- Foot of a robot arm: carries the waist reducer and lets the cables in. Datum: waist axis at floor level, x forward, z up.
- Pedestal: four M16 on a 320 mm square, two 12 mm dowels at y ±172.
- Reducer: flat output, 176 mm across, resting at z 192; nine M10 on 130 mm, screwed from below; 8 mm pin on the same circle. Its old grease must drain out.
- A cable guard tube with a 46 mm press seat stands on the axis.
- The turret turns above z 250. Its stop pin, radius 18 mm with buffer, hangs at radius 167 down to z 212, starts at the rear, and must be stopped after 166.5° either way.
- Connector plate, 144 × 128 mm: at x −310, z 74. Battery panel, 112 × 124 mm: at y −75, x −250, z 74.
- Under the deck: a cable hanger on two M4 at x 38, y ±8, and the earth screw, M5, at x −58, y 49. An 8 mm key in slots of rim and turret, at x 0 on the +y side, marks the waist's zero.
- Loads: 1.8 kN m tilting, 1,225 N m turning, 7.5 kN at the stop from the drive. In a crash the stop takes about 42 kN, at which the turret's pin (20 mm thick, yield 750 MPa) bends.
- Oily workshop; 800 a year.

The base has to be stiff, and it doesn't move, so it is ductile iron. At 800 a year a cored sand casting forms drum, cable box and stop in one piece.

The drum is 290 mm across at the top with walls of about 6 mm. Just under the deck, tilting stresses it by only about 1.8 kN m / 372 cm³ = 5 MPa, so strength doesn't set the wall. A 16 mm deck at z 176 to 192 carries the reducer, and M10 × 30 screws from below reach 14 mm into it. From the reducer's edge out to the drum the deck is 10 mm thick. A 3 mm channel in the deck leads old grease to a plug in the side.

The stop is a hollow buttress on the front, 42 mm wide near its top. Its half width plus the buffer is 39 mm, and asin(39/167) = 13.5°, which stops the pin at 166.5°. It ends at z 240, 10 mm under the turret. In a crash the pin, met 24 mm below its seat, bends at about 750 MPa × 20³ mm³ / 6 / 24 mm = 42 kN. To push in the buttress's 8 mm flank, of iron with a yield of 250 MPa, even a point load would need about 4π × 250 MPa × 8² mm² / 4 = 50 kN, so the pin gives first.

The rear box has one window behind the connector and one in its side for the batteries. Four gussets run out to the anchors.

The part in CadQuery (millimetres):

```python
"""Base."""

import math
import cadquery as cq

RANGE = {"waist": (-165, 165)}
STOCK = 3  # on the faces of castings that are machined
PRINT = 25  # length of a core print
LEAD = 0.8  # lead-in chamfer of seats and spigots
PITCH = {3: 0.5, 4: 0.7, 5: 0.8, 6: 1, 8: 1.25, 10: 1.5, 12: 1.75, 14: 2}
CLEAR = {3: 3.4, 4: 4.5, 5: 5.5, 6: 6.6, 8: 9, 10: 11, 14: 15.5}
WAIST_OUTPUT = 176
WAIST_OUT_PCD = 130
FACE_GROOVE = (2.8, 1.5)  # width and depth for a cord of 2. The reducers' output faces are flat, and the grooves are milled in the links
DRAIN_Y, DRAIN_Z, DRAIN_D, DRAIN_WAY = -68, 183, 7, 3  # old grease leaves the waist reducer's bore by a channel in the deck, so deep, and a plug in the base's side
DECK_RING, CARRIER_TURN = [(0, 0, 34), (0, DRAIN_Y, 9)], 10  # the O-ring runs round bore and channel, between two of the carrier's screws
WAIST_PIN = (20, 8, 167)  # diameter, wall of its buffer, distance from the axis
OVERRUN = 1.5
ZERO_KEY = 8
ZERO_DEPTH = 4
FOOT, FOOT_T, ANCHORS = 380, 14, 320
ANCHOR_D, ANCHOR_SEAT, ANCHOR_PAD, FOOT_DOWELS, FOOT_DOWEL_D = 18, 36, 3, [(0, -172), (0, 172)], 12
BASE_R, BASE_TOP, BASE_WALL = 145, 248, 6
DECK_UNDER, DECK_TOP = 176, 192
BOX_X, BOX_Y, BOX_TOP, BOX_MID = -310, 75, 142, 74
PANEL_X = -250
CONNECTOR_SCREWS = (124, 108)
PANEL_SCREWS = (98, 110)
CONNECTOR_WINDOW, PANEL_WINDOW = (110, 80, 12), (78, 104, 8.5)
WAIST_TUBE = (45, 40, 46, 49, 126)  # outside, bore, press seat, collar, height over the deck
WAIST_LUG_X, WAIST_LUG_TOP, WAIST_LUG_WALL = 178, 240, 8  # the waist's stop is a hollow buttress on the front
BRACKET_SCREWS = [(0, -8), (0, 8)]


def polar(r, angle, x=0, y=0):
    return x + r * math.cos(math.radians(angle)), y + r * math.sin(math.radians(angle))


def ring(pcd, count, start=0):
    return [polar(pcd / 2, start + 360 * k / count) for k in range(count)]


def corners(w, h, x=0, y=0):
    return [(x + i * w / 2, y + j * h / 2) for i, j in ((-1, -1), (1, -1), (1, 1), (-1, 1))]


def above(z, x=0, y=0):
    return cq.Plane((x, y, z), (1, 0, 0), (0, 0, 1))


def below(z, x=0, y=0):
    return cq.Plane((x, y, z), (1, 0, 0), (0, 0, -1))


def near(y, x=0, z=0):
    return cq.Plane((x, y, z), (1, 0, 0), (0, -1, 0))


def ahead(x, z=0, y=0):
    return cq.Plane((x, y, z), (0, 1, 0), (1, 0, 0))


def behind(x, z=0, y=0):
    return cq.Plane((x, y, z), (0, -1, 0), (-1, 0, 0))


def clocked(plane, angle):
    return cq.Plane(plane.location * cq.Location((0, 0, 0), (0, 0, 1), angle))


def outline(circles, inset=0):
    """Arcs and tangents that run anticlockwise round circles (x, y, r)."""
    circles = [(x, y, r - inset) for x, y, r in circles]
    pairs = list(zip(circles, circles[1:] + circles[:1]))
    normals = [
        math.degrees(math.atan2(by - ay, bx - ax) - math.acos((p - q) / math.hypot(bx - ax, by - ay)))
        for (ax, ay, p), (bx, by, q) in pairs
    ]
    edges = []
    for k, ((ax, ay, p), (bx, by, q)) in enumerate(pairs):
        start, sweep_angle = normals[k - 1], (normals[k] - normals[k - 1]) % 360
        arc = [cq.Vector(*polar(p, start + f * sweep_angle, ax, ay)) for f in (0, 0.5, 1)]
        edges.append(cq.Edge.makeThreePointArc(*arc))
        edges.append(cq.Edge.makeLine(cq.Vector(*polar(p, normals[k], ax, ay)), cq.Vector(*polar(q, normals[k], bx, by))))
    return cq.Wire.assembleEdges(edges)


def oblong(u0, u1, half, r):
    """Circles of a rounded rectangle."""
    return [(u0 + r, r - half, r), (u1 - r, r - half, r), (u1 - r, half - r, r), (u0 + r, half - r, r)]


def layered(plane, layers):
    """A solid through outlines: (height over the plane, circles, inset)."""
    wires = [outline(circles, inset).moved(plane.location * cq.Location((0, 0, h))) for h, circles, inset in layers]
    return cq.Solid.makeLoft(wires, True)


def stepped(plane, circles, steps):
    """A solid through one outline at (height, inset)."""
    return layered(plane, [(h, circles, inset) for h, inset in steps])


def turned(plane, profile):
    """A solid of revolution about the plane's normal: (radius, height), and a corner radius where there is a third number."""
    points = [p[:2] for p in profile]
    half = cq.Sketch().polygon(points + points[:1])
    for r, h, corner in (p for p in profile if len(p) == 3):
        half = half.reset().vertices(cq.selectors.NearestToPointSelector((r, h, 0))).fillet(corner)
    solid = cq.Workplane("YZ").placeSketch(half.reset()).revolve(360, (0, 0, 0), (0, 1, 0))
    return solid.val().moved(plane.location)


def peg(plane, r, h0, h1, taper=0):
    """A cylinder on the plane's normal, or a cone that is narrower by taper at h1."""
    return turned(plane, [(0, h0), (r, h0), (r - taper, h1), (0, h1)])


def slab(plane, circles, h0, h1):
    solid = cq.Solid.extrudeLinear(outline(circles), [], cq.Vector(0, 0, h1 - h0))
    return solid.moved(plane.location * cq.Location((0, 0, h0)))


def hole_profile(d, depth, kind, through, pitch, run_out):
    r = d / 2
    if through or kind == "spot":
        return [(0, 0), (r, 0), (r, -depth), (0, -depth)]
    pitch = pitch or PITCH.get(d, 0)
    core, extra = {"tap": (r - pitch / 2, run_out * pitch), "ream": (r - 0.1, 1.5), "drill": (r, 0)}[kind]
    step = [(core, -depth), (core, -depth - extra)] if extra else []
    return [(0, 0), (r, 0), (r, -depth), *step, (0, -depth - extra - core * math.tan(math.radians(20)))]


def holes(plane, spots, d, depth, kind="tap", through=False, pitch=None, run_out=3):
    """The solids that a set of holes takes away."""
    hole = turned(above(0), hole_profile(d, depth, kind, through, pitch, run_out))
    return cq.Workplane(plane).pushPoints(spots).eachpoint(lambda loc: hole.moved(loc), True)


def groove(plane, line, width, depth):
    """The solid that a groove along an outline takes away."""
    cord = cq.Solid.extrudeLinear(outline(line, -width / 2), [outline(line, width / 2)], cq.Vector(0, 0, depth))
    return cord.moved(plane.location * cq.Location((0, 0, -depth)))


def seat(plane, size, height, fit=False):
    """The solid that a round or a rectangular seat takes away."""
    if isinstance(size, tuple):
        w, h, r = size
        return slab(plane, oblong(-w / 2, w / 2, h / 2, r), 0, height)
    r = size / 2
    mouth = [(r, height - LEAD), (r + LEAD, height)] if fit else [(r, height)]
    return turned(plane, [(0, 0), (r, 0), *mouth, (0, height)])


def lug_half(pin, angle):
    """Half the width of a lug whose flank the buffer meets so many degrees from its middle."""
    d, wall, r = pin
    return round(polar(r, angle)[1] - (d / 2 + wall), 1)


WAIST_OUT_SCREWS, WAIST_DOWEL = ring(WAIST_OUT_PCD, 9), [polar(WAIST_OUT_PCD / 2, 180)]
CARRIER_SEAT = clocked(above(DECK_TOP), CARRIER_TURN)
WAIST_LUG_HALF = lug_half(WAIST_PIN, 180 - RANGE["waist"][1] - OVERRUN)
CONNECTOR_SEAT, PANEL_SEAT = behind(BOX_X, BOX_MID), near(-BOX_Y, PANEL_X, BOX_MID)
BASE_BRACKET, BASE_EARTH = clocked(below(DECK_UNDER, 38), 180), below(DECK_UNDER, -58, 49)
WAIST_DRAIN, WEEP_HOLE = near(-BASE_R, 0, DRAIN_Z), near(-BASE_R - 2, 20, DECK_TOP + 2)
BASE_CUTS = [
    seat(below(0, -60), (560, 440, 40), 6),  # foot
    seat(below(DECK_UNDER), 246, 6),  # underside of the deck
    holes(below(0), corners(ANCHORS, ANCHORS), ANCHOR_D, FOOT_T + 4, "drill", True),  # anchor holes
    holes(below(0), FOOT_DOWELS, FOOT_DOWEL_D, FOOT_T, "ream", True),  # dowel holes of the foot
    holes(BASE_BRACKET, BRACKET_SCREWS, 4, 8),  # tie hanger
    holes(BASE_EARTH, [(0, 0)], 5, 8),  # earth screw
    seat(above(BASE_TOP), 330, 6),  # top rim
    seat(above(DECK_TOP + 5), 200, 6),  # top of the pilot
    seat(above(DECK_TOP), WAIST_OUTPUT, 5, True),  # pilot of the waist reducer
    seat(above(DECK_TOP - DRAIN_WAY), WAIST_TUBE[3] + 9, DRAIN_WAY),  # grease way round the guard tube
    seat(above(DECK_TOP - DRAIN_WAY, 0, DRAIN_Y + 21), (DRAIN_D + 1.5, 51, 4), DRAIN_WAY),  # grease channel
    seat(above(DECK_UNDER - 1), WAIST_TUBE[2], DECK_TOP - DRAIN_WAY - DECK_UNDER + 1, True),  # seat of the guard tube
    groove(above(DECK_TOP), DECK_RING, *FACE_GROOVE),  # groove of the output's O-ring
    seat(clocked(above(BASE_TOP - ZERO_DEPTH, 0, BASE_R - 3), 90), (18, ZERO_KEY, 0.42 * ZERO_KEY), ZERO_DEPTH),  # zero slot
    holes(CARRIER_SEAT, WAIST_OUT_SCREWS, CLEAR[10], DECK_TOP - DECK_UNDER, "drill", True),  # carrier screws
    holes(CARRIER_SEAT, WAIST_DOWEL, 8, 10, "ream"),  # carrier dowel
    holes(above(DECK_TOP), [(0, DRAIN_Y)], DRAIN_D, DECK_TOP - DRAIN_Z + 2, "drill"),  # grease outlet
    holes(above(FOOT_T + 5), corners(ANCHORS, ANCHORS), ANCHOR_SEAT, 4, "spot"),  # seats of the anchor nuts
    seat(CONNECTOR_SEAT, (220, 210, 40), 8),  # connector face
    seat(behind(BOX_X + 18, BOX_MID), CONNECTOR_WINDOW, 18),  # connector window
    holes(CONNECTOR_SEAT, corners(*CONNECTOR_SCREWS), 5, 10),  # connector plate
    seat(near(-BOX_Y, PANEL_X - 12, BOX_MID), (140, 230, 40), 8),  # panel face
    seat(near(-BOX_Y + 15, PANEL_X, BOX_MID), PANEL_WINDOW, 15),  # battery window
    holes(PANEL_SEAT, corners(*PANEL_SCREWS), 4, 8.5),  # battery panel
    holes(near(-BASE_R - 3, 0, DRAIN_Z), [(0, 0)], 14, 3, "spot"),  # seat of the drain plug
    holes(WAIST_DRAIN, [(0, 0)], DRAIN_D, BASE_R + DRAIN_Y + 4, "drill"),  # waist drain
    holes(WAIST_DRAIN, [(0, 0)], 8, 10, "tap", False, 1),  # waist drain plug
    holes(WEEP_HOLE, [(0, 0)], DRAIN_D, 20, "drill"),  # weep hole of the tub
]


def base_skin():
    top = BASE_TOP + STOCK
    floor = above(0)
    skin = (
        cq.Workplane(obj=stepped(floor, oblong(-FOOT / 2, FOOT / 2, FOOT / 2, 30), [(-STOCK, 0), (FOOT_T - 2, 0.5), (FOOT_T, 2.5)]))
        .union(turned(floor, [(0, 0), (BASE_R + 20, 0), (BASE_R + 20, FOOT_T - 1), (BASE_R + 5, FOOT_T + 2, 8), (BASE_R, top), (0, top)]))
        .union(stepped(floor, oblong(BOX_X - 5, -100, BOX_Y + 5, 8), [(-STOCK, 0), (BOX_TOP - 2, 3), (BOX_TOP, 5)]))  # connector box
        .union(stepped(floor, oblong(120, WAIST_LUG_X, WAIST_LUG_HALF, 6), [(2, -5), (WAIST_LUG_TOP - 1.5, 0), (WAIST_LUG_TOP, 1.5)]))  # buttress
    )
    for x, y in corners(ANCHORS, ANCHORS):
        skin = skin.union(peg(above(0, x, y), 23, 2, FOOT_T + ANCHOR_PAD, 1.5))
    for angle in (45, 135, 225, 315):  # gussets toward the anchors
        skin = skin.union(layered(clocked(floor, angle), [(FOOT_T - 4, oblong(130, 202, 6, 4), 0), (110, oblong(130, 146, 4, 3), 0)]))
    return skin


def base_cores():
    inner = BASE_R - BASE_WALL
    floor = above(0)
    lower = (
        cq.Workplane(obj=turned(floor, [
            (0, -STOCK - PRINT), (inner + 3, -STOCK - PRINT), (inner + 5, -STOCK), (inner + 1.5, DECK_UNDER + 4, 8),
            (91, DECK_UNDER + 4, 4), (82, DECK_UNDER - STOCK), (20, DECK_UNDER - STOCK), (20, DECK_TOP + STOCK), (0, DECK_TOP + STOCK),
        ]))
        .cut(slab(clocked(floor, -90), oblong(70, 160, 10, 3), DECK_UNDER - 2, DECK_TOP))  # rib round the drain
        .union(slab(ahead(0, BOX_MID - 3), oblong(-66, 71, 64, 12), BOX_X + 15, -110))
        .union(stepped(floor, oblong(120, WAIST_LUG_X, WAIST_LUG_HALF, 10), [(-STOCK - PRINT, BASE_WALL - 3), (-STOCK, BASE_WALL - 5), (DECK_UNDER - 6, BASE_WALL - 1)]))  # inside the buttress
        .union(stepped(floor, oblong(inner, WAIST_LUG_X, WAIST_LUG_HALF, 12), [(DECK_UNDER - 8, BASE_WALL), (WAIST_LUG_TOP - WAIST_LUG_WALL, WAIST_LUG_WALL)]))
    )
    upper = cq.Workplane(obj=turned(floor, [
        (0, DECK_TOP + STOCK), (85, DECK_TOP + STOCK), (85, DECK_TOP + 7), (96, DECK_TOP + 7), (99, DECK_TOP - 2, 4),
        (inner, DECK_TOP - 2, 6), (inner, BASE_TOP + STOCK), (inner - 2, BASE_TOP + STOCK + PRINT), (0, BASE_TOP + STOCK + PRINT),
    ]))
    return [lower, upper]


base = base_skin()
for core in base_cores():
    base = base.cut(core)
for cutter in BASE_CUTS:
    base = base.cut(cutter, clean=False)

result = base
```
